This horizontal plate ties together the front frame of a driverless pallet truck, 300 a year, and carries up to 7.5 kN from its drive wheel. Measured from the centre line and forward from the rear edge, four 38 mm posts with 24.7 × 12 spigots stand at ±130, 292 and 492 ahead. Between them, 392 ahead, the drive unit turns in a 245 mm circle and is lowered in from above. Castor plates hang below on M10 x 30 screws, 105 × 80 apart about ±232, 348 ahead, through 14.4 mm of plate and shim. The surrounding skirt's inner faces lie at ±388.7 and, in an arc of 1,544 radius, 542.7 ahead, with 78.7 corners. At the rear a lifting frame, ±342.7 wide, needs 25 mm finger room back to a cross wall whose front face is 246.5 ahead. Leads pass at ±312, 272 ahead; corner covers need M5 threads at ±364, 345 ahead and ±332, 378 ahead.

Everything here is a flat outline with holes, so I cut it from S235 plate by plasma, then drill and tap it. The post holes are drilled too: the spigots have only 0.3 mm of play, and plasma can leave more taper than that in 19 mm plate. At 19 mm thick it holds the 12 mm spigots and gives the M10 x 30 castor screws 15.6 mm of thread.

The drive opening is 268 mm, which leaves 11.5 mm all round the turning unit. That brings it within 11.5 mm of the cross wall and 16.6 mm of the skirt. Both narrow strips are welded to upright plates, which stiffen them. The 25 mm post holes keep 17.5 mm of metal to the opening.

The rear bay is cut to ±367.7 for the finger gap, which leaves two arms 21 mm wide along the skirt. Two 25 mm holes pass the leads.

CAD program (build123d, mm):

```python
"""Deck. y = 0 at its rear edge, and forward is -y; z = 0 is its underside."""

from math import acos, cos, radians, sin, tan
from build123d import *

PL5 = 4.76
PL6 = 6.35
PL10 = 9.53
PL19 = 19.05
HALF_W = 395
CASTOR_AT = (232, -348)
CASTOR_HOLES = (105, 80)
SKIRT_FRONT = -549
SKIRT_R = 1550
SKIRT_SWEEP = 11.7
SKIRT_CORNER_R = 85
LOWER_WALL = [(100, -538.5), (230, -500), (345, -385), (345, -322), (372.5, -286), (372.5, -4)]
WALL_Y = -237  # rear face of the cross wall
WALL_FRONT = WALL_Y - PL10
BAY = LOWER_WALL[-1][0] - PL5  # half opening for the lifting frame: flush with the lower walls' inner faces, it leaves a finger 25 on each side
DECK_PORT = (312, -272)  # cable way
LOOM_HOLE = 25
CAP_SCREWS = [(364, -345), (332, -378)]
DRIVE_Y = -392
DRIVE_WELL = 268
POSTS = (260, 200)
POST_HOLE = 25
SIDES = (-1, 1)


def outline(points):
    """A polygon through (u, v) or (u, v, corner radius)."""
    corners = []
    for before, point, after in zip(points[-1:] + points[:-1], points, points[1:] + points[:1]):
        here, radius = Vector(*point[:2]), point[2] if len(point) > 2 else 0
        a, b = (Vector(*before[:2]) - here).normalized(), (Vector(*after[:2]) - here).normalized()
        half = acos(max(-1, a.dot(b))) / 2
        corners.append((here + a * (radius / tan(half)), here + (a + b).normalized() * (radius / sin(half) - radius), here + b * (radius / tan(half))) if radius else (here,) * 3)
    edges = []
    for corner, following in zip(corners, corners[1:] + corners[:1]):
        if (corner[0] - corner[2]).length > 1e-6:
            edges.append(Edge.make_three_point_arc(*corner))
        if (corner[2] - following[0]).length > 1e-6:
            edges.append(Edge.make_line(corner[2], following[0]))
    face = Face(Wire(edges))
    return face if face.normal_at().Z > 0 else -face


def grid(u, v, at=(0, 0)):
    """Four points, u by v apart."""
    return [(at[0] + a * u / 2, at[1] + b * v / 2) for a in SIDES for b in SIDES]


def paired(points):
    return [(s * p[0], *p[1:]) for p in points for s in SIDES]


def holes(points, diameter):
    """Round holes in the open sketch."""
    with Locations(*points):
        Circle(diameter / 2, mode=Mode.SUBTRACT)


def skirt_line(inset):
    """The skirt's plan from its -x rear end round to its +x one, that far inside its outer face."""
    sweep = radians(SKIRT_SWEEP)
    apex = SKIRT_FRONT + SKIRT_R - (SKIRT_R - inset) / cos(sweep)
    x = HALF_W - inset
    corner = apex + x * tan(sweep)
    return [(-x, 0), (-x, corner, SKIRT_CORNER_R - inset), (0, apex, SKIRT_R - inset), (x, corner, SKIRT_CORNER_R - inset), (x, 0)]


with BuildPart() as deck:
    with BuildSketch():
        add(outline(skirt_line(PL6) + [(BAY, 0), (BAY, WALL_FRONT), (-BAY, WALL_FRONT), (-BAY, 0)]))
        holes([(0, DRIVE_Y)], DRIVE_WELL)
        holes(grid(*POSTS, (0, DRIVE_Y)), POST_HOLE)
        holes(paired([DECK_PORT]), LOOM_HOLE)
        holes(paired(grid(*CASTOR_HOLES, CASTOR_AT)), 10)
        holes(paired(CAP_SCREWS), 5)
    extrude(amount=PL19)

result = deck.part
```
